Padding is wanted between a child's calf and the rigid boot of a leg brace, 30 a year.

Heights are from the floor, x from the line of the shin bars to the rear.

1. Inside, the boot and its front cover form an oval about 96 mm deep and 87 mm wide at height 214. The calf is 80 mm deep and 75 mm wide.
2. The boot's rim is at 277 mm beside the calf and 286 mm at the rear. Skin mustn't rest on it.
3. The head of a length screw lies flush in the wall beside the calf, at one of several heights between 230 and 269 mm. The padding covers it, but has to come away without tools so that a key can reach it.
4. Two strips of hook tape, 12 × 40 mm, are stuck in the boot at x = 35, 41 mm either side of centre, centred at height 255.
5. It is washed often, and must let the calf in from the front.

A plain strip does this job, rolled to the calf. I cut it flat from cloth-faced foam 4 mm thick. Two thicknesses of 4 mm leave 79 mm across the calf's width, so a 75 mm calf still goes in.

The strip is 79 mm high and stands from 212 to 291 mm. It covers the screw at every height and rises 14 mm above the rim at the sides and 5 mm at the rear, so the calf meets foam and not a hard edge.

It isn't a closed ring. The ends lap at the front, which lets it open for the leg and takes up differences in girth without a new size. One end curls inward under the other.

Nothing is cut into it: it hangs on loop tape sewn to its outside, opposite the boot's hook strips, and peels out for washing or to free the screw. The edges stay plain for an overlock stitch.

CAD program (FreeCAD, mm):

```python
"""Left calf liner."""

import math
import FreeCAD as App
import Part
from FreeCAD import Vector

BOOT = [
    (-154, 3, 71, 3, 45, 2.7, 0.14, 1),
    (-155, 17, 76, 11, 47, 2.7, 0.14, 1),
    (-151, 31, 78, 19, 46.5, 2.6, 0.11, 1),
    (-138, 44, 79, 26, 44.5, 2.4, 0.03, 1),
    (-112, 52, 78, 33, 43, 2.2, -0.04, 1),
    (-79, 57, 76, 42, 42, 2.1, -0.06, 0.95),
    (-51, 63, 72, 53, 40.5, 2.1, -0.05, 0.9),
    (-33, 76, 66, 72, 38.5, 2.1, -0.02, 0.8),
    (-24, 98, 61, 96, 37.5, 2.1, 0, 0.7),
    (-23, 125, 60, 125, 38.5, 2.1, 0, 0.5),
    (-28, 170, 64, 170, 43, 2.2, 0, 0.25),
    (-34, 215, 69, 215, 47, 2.3, 0, 0),
    (-36, 250, 72, 250, 47.5, 2.4, 0, 0),
    (-36, 290, 69, 290, 47.5, 2.4, 0, 0),
]
BOOT_WALL = 3.5
SPLAY, SPLAY_AT = 0.05, -100  # the foot points inward about this x
PAD_T = 4
LINER_BOTTOM, LINER_TOP = 212, {"left": 291, "right": 301}


def polar(r, degrees):
    return r * math.cos(math.radians(degrees)), r * math.sin(math.radians(degrees))


def belt(wheels, off=0):
    """Lines and arcs round circles (x, y, r): r > 0 turns left, r < 0 right, r = 0 is a point. They lie so far off to the right."""
    edges, last = [], None
    on = lambda x, y, r, a: Vector(x + (r + off) * math.sin(a), y - (r + off) * math.cos(a), 0)
    for (x0, y0, r0), (x1, y1, r1) in zip(wheels, wheels[1:]):
        way = math.atan2(y1 - y0, x1 - x0) - math.asin((r1 - r0) / math.hypot(x1 - x0, y1 - y0))
        if r0 and last is not None:
            turn = (way - last) % math.copysign(math.tau, r0)
            edges.append(Part.Arc(*(on(x0, y0, r0, last + turn * k / 2) for k in range(3))).toShape())
        edges.append(Part.makeLine(on(x0, y0, r0, way), on(x1, y1, r1, way)))
        last = way
    return edges


def wheel(before, corner, after, r):
    """The circle that rounds a corner."""
    a, b = (corner - before).normalize(), (after - corner).normalize()
    centre = corner + (b - a).normalize() * (r / math.cos(a.getAngle(b) / 2))
    return centre.x, centre.y, math.copysign(r, a.cross(b).z)


def even(rows, count, reach):
    """Rows at even steps, on curves that pass through the given ones and never overshoot them."""
    steps = [reach(a, b) for a, b in zip(rows, rows[1:])]
    rates = [[(v - u) / h for u, v in zip(a, b)] for a, b, h in zip(rows, rows[1:], steps)]
    slopes = [rates[0], *([2 * p * q / (p + q) if p * q > 0 else 0 for p, q in zip(a, b)] for a, b in zip(rates, rates[1:])), rates[-1]]
    run, out = [0], []
    for h in steps:
        run.append(run[-1] + h)
    for i in range(count):
        s = i * run[-1] / (count - 1)
        k = min(sum(at <= s for at in run), len(steps)) - 1
        t, h = (s - run[k]) / steps[k], steps[k]
        out.append([(1 + 2 * t) * (1 - t) ** 2 * a + t * (1 - t) ** 2 * h * p + t * t * (3 - 2 * t) * b + t * t * (t - 1) * h * q for a, b, p, q in zip(rows[k], rows[k + 1], slopes[k], slopes[k + 1])])
    return out


def oval(fullness, count):
    """Points round a unit oval, from the rear: fullness 2 is a circle, more is squarer."""
    ways = [polar(1, 360 * k / count) for k in range(count)]
    return [(c / size, s / size) for c, s in ways for size in [(abs(c) ** fullness + abs(s) ** fullness) ** (1 / fullness)]]


def splay(x, share):
    return -share * SPLAY * (x - SPLAY_AT)


def last(depth, rings, count):
    """Rings of points on the left boot, so far under its skin."""
    reach = lambda a, b: math.sqrt(((a[0] - b[0]) / 2.2) ** 2 + (a[1] - b[1]) ** 2) ** 0.75
    grid = []
    for x0, z0, x1, z1, half, fullness, taper, share in even(BOOT, rings, reach):
        row = []
        for c, s in oval(fullness, count):
            x = x0 + (x1 - x0) * (c + 1) / 2
            row.append(Vector(x, half * s * (1 - taper * c) + splay(x, share), z0 + (z1 - z0) * (c + 1) / 2))
        grid.append(row)
    out = []
    for i, row in enumerate(grid):
        below, above = grid[max(i - 1, 0)], grid[min(i + 1, rings - 1)]
        points = [p - (row[(k + 1) % count] - row[k - 1]).cross(above[k] - below[k]).normalize() * depth for k, p in enumerate(row)]
        out.append([Vector(p.x, p.y, row[0].z + (1 if i else -1)) for p in points] if i in (0, rings - 1) else points)
    return out


def swept(wheels, width, t, bottom):
    """A solid band that runs round these wheels, standing square on the plane at the bottom."""
    outer, inner = belt(wheels, t / 2), belt(wheels, -t / 2)
    start = Part.makeLine(inner[0].Vertexes[0].Point, outer[0].Vertexes[0].Point)
    end = Part.makeLine(outer[-1].Vertexes[-1].Point, inner[-1].Vertexes[-1].Point)
    face = Part.Face(Part.Wire([*outer, end, *reversed(inner), start]))
    return face.translated(Vector(0, 0, bottom)).extrude(Vector(0, 0, width))


def girdle(points, ways, off, flat):
    """Wheels for a band that lies so far off these points. It has a flat facing each of the ways."""
    lines = [(c, s, max(p.x * c + p.y * s for p in points) + off) for c, s in (polar(1, way) for way in ways)]
    corners = [Vector((h * s2 - h2 * s) / (c * s2 - c2 * s), (h2 * c - h * c2) / (c * s2 - c2 * s), 0) for (c, s, h), (c2, s2, h2) in zip(lines, lines[1:] + lines[:1])]
    room = [((b - a).Length - flat) / 2 for a, b in zip(corners[-1:] + corners, corners)]
    wheels = []
    for k, corner in enumerate(corners):
        after = (k + 1) % len(ways)
        turn = (ways[after] - ways[k]) % 360
        r = min(room[k], room[after]) / math.tan(math.radians(turn) / 2)
        wheels.append(wheel(corners[k - 1], corner, corners[after], r))
    return wheels


def beside(wheel, other, length):
    """The point so far along the run that leaves the wheel for the other."""
    run = belt([wheel, other])[0]
    point = run.valueAt(0) + run.tangentAt(0) * length
    return point.x, point.y, 0


def liner(hand):
    """It lies in the boot's calf; its ends lap at the front."""
    row = min(last(BOOT_WALL, 60, 72), key=lambda row: abs(row[0].z - LINER_BOTTOM - 2))
    wheels = girdle(row, [180 + 36 * k for k in range(10)], -PAD_T / 2, PAD_T + 0.5)
    run, r = belt(wheels[1:3])[0], 5 * PAD_T
    curl = run.valueAt(0) + Vector(0, 0, 1).cross(run.tangentAt(0)) * r
    path = [(min(p.x for p in row) + 3 * PAD_T, 3 * PAD_T, 0), (curl.x, curl.y, r), *wheels[2:], beside(wheels[-1], wheels[0], 3 * PAD_T)]
    return path, LINER_TOP[hand] - LINER_BOTTOM, PAD_T, LINER_BOTTOM


result = swept(*liner("left"))
Part.show(result)
```
